- Inside a robot's head, one part joins the last neck servo, two sensors and the head's rear cover.
- Datum: centre of the servo's output face, which looks forward; x sideways, z up.
- Servo output: 30 mm across, four M3 threads on 23 mm, at 45 degrees to x and z, round a 6 mm bore. It tilts the head 8 degrees each way and peaks at 9 N m.
- Depth camera: 90 x 25 x 25 mm, 75 g, looking forward, centred at z = 42; two M3 threads in its back at x = ±22.5.
- Lidar: 38 mm wide, 45 g, above the camera; two M3 threads in its back at x = ±12, z = 82.
- Rear cover: three posts end on the datum plane at x = ±44, z = 62 and x = 0, z = 108. Their M3 screws come from behind.
- The sensors are fitted before the frame goes into the head.
- 50 a year.

Everything here bolts to one of two parallel faces, so a flat plate does the whole job. The sensors weigh 120 g together, and 4 mm of 7075 is ample. It also gives the cover's M3 screws eight turns of thread.

The outline is a kite that joins the servo flange to the three cover posts, with a 16 mm radius at the servo and 6 mm at the posts. The camera's and lidar's holes fall inside it, so they need no arms of their own. Their screws go in from behind, while the frame lies on the bench.

A triangular window between servo and lidar takes out weight at the head, where every gram loads the neck. It stays 7 mm clear of the servo's output and passes between the camera's screws.

Milling from flat bar takes two set-ups.

CAD program (CadQuery, mm):

```python
"""Head frame. The origin lies on the servo's axis, 21.5 mm behind the datum; y looks forward."""

import math
import cadquery as cq

CLEARANCE = {2: 2.4, 2.5: 2.9, 3: 3.4, 4: 4.5, 5: 5.5, 6: 6.6}


def belt(*wheels):
    """An outline that runs anticlockwise round circles (u, v, radius), on the frame's rear face."""
    tangents = []
    for (u0, v0, r0), (u1, v1, r1) in zip(wheels, wheels[1:] + wheels[:1]):
        tangents.append(math.atan2(v1 - v0, u1 - u0) - math.asin((r1 - r0) / math.hypot(u1 - u0, v1 - v0)))
    outline = cq.Workplane("XZ", origin=(0, HEAD_FACE, 0))
    for k, (u, v, r) in enumerate(wheels):
        a, b = tangents[k - 1], tangents[k]
        turn = (b - a) % math.tau
        start, middle, end = [(u + r * math.sin(t), v - r * math.cos(t)) for t in (a, a + turn / 2, b)]
        outline = outline.lineTo(*start) if k else outline.moveTo(*start)
        outline = outline.threePointArc(middle, end)
    return outline.close()


SERVO_OUTPUT = 30
SERVO_BORE = 6
BRACKET = 4
SERVO_FLANGE = 23  # bolt circle diameter

HEAD_FACE = 21.5
HEAD_SCREWS = [(-44, 62), (44, 62), (0, 108)]
CAMERA_Z, LIDAR_Z = 42, 82
CAMERA_SCREWS = [(x, CAMERA_Z) for x in (-22.5, 22.5)]
LIDAR_SCREWS = [(x, LIDAR_Z) for x in (-12, 12)]


def make_head_frame():
    frame = belt((0, 0, SERVO_OUTPUT / 2 + 1), (44, 62, 6), (0, 108, 6), (-44, 62, 6)).extrude(-BRACKET)
    window = belt((0, 28, 6), (16, 62, 6), (-16, 62, 6)).extrude(-BRACKET)
    return (
        frame.cut(window)
        .polarArray(SERVO_FLANGE / 2, 45, 360, 4)
        .hole(CLEARANCE[3])
        .pushPoints([(0, 0)])
        .hole(SERVO_BORE + 1)
        .pushPoints(CAMERA_SCREWS + LIDAR_SCREWS)
        .hole(CLEARANCE[3])
        .pushPoints(HEAD_SCREWS)
        .hole(3)  # M3 threads
    )


result = make_head_frame()
```
